Two springs, one on each side, balance a hinged print head. They need an anchorage on the head's arm, and that is this part. Distances are forward from the hinge axle and sideways from the arm's centreline.

- The arm is 50 mm wide; the part is fixed permanently to its flat underside.
- Each spring ends in a hook of 6 mm wire, with 7 mm inside radius, at 282 mm forward and 143 mm to the side.
- Pull per hook is up to 600 N, backwards and about 15° inwards. With the head down it leaves the part's plane by 6°.
- A 16 mm round boss passes up through the part into the arm, at 263 mm forward.
- A nut under the arm begins 282 mm forward.
- The head moves up and down all day. 1800 a year.

Both pulls lie nearly in one plane, so a flat plate across the arm's underside suits them, and their inward parts cancel within it. It is laser cut from 6 mm S235 and welded on.

At the arm it is 32 mm wide, from 247 to 279 mm forward, which stops 3 mm short of the nut. Each side then sweeps forward and tapers to a 10 mm radius round the hook's hole.

The worst section is at the arm's edge, 118 mm from the hole. The backward pull gives 575 x 118 / 1024 = 66 MPa. The part out of plane adds 60 x 118 / 192 = 37 MPa. About 100 MPa in all suits S235.

The 8.5 mm holes let the 6 mm hook swing as the head moves. A 16.25 mm hole in the middle passes the boss.

The part in OpenSCAD (millimetres):

```openscad
// Spring ear. Welded across the arm's underside: the springs pull directly on the arm.

$fn = 96;

HEAVY = 6;
HEAD_W = 50;
EAR_X = 282;
EAR_Y = 143;
EAR_ROOT = 32;
EAR_R = 10;
EAR_HOLE = 8.5;
MOUNT_BOLT_X = [170, 263];
MOUNT_BOSS_HOLE = 16.25;

front = MOUNT_BOLT_X[1] + EAR_ROOT / 2;
back = MOUNT_BOLT_X[1] - EAR_ROOT / 2;

// One ear, with the root that both ears share
module ear() {
    tip = [for (a = [0:2:170]) [EAR_X + EAR_R * cos(a), EAR_Y + EAR_R * sin(a)]];
    difference() {
        polygon(concat(tip, [
            [back, HEAD_W / 2],
            [back, -HEAD_W / 2],
            [front, -HEAD_W / 2],
            [front, HEAD_W / 2]
        ]));
        translate([EAR_X, EAR_Y]) circle(d = EAR_HOLE);
    }
}

translate([0, 0, -HEAVY])
    linear_extrude(height = HEAVY)
        difference() {
            union() {
                ear();
                mirror([0, 1]) ear();
            }
            translate([MOUNT_BOLT_X[1], 0]) circle(d = MOUNT_BOSS_HOLE);
        }
```
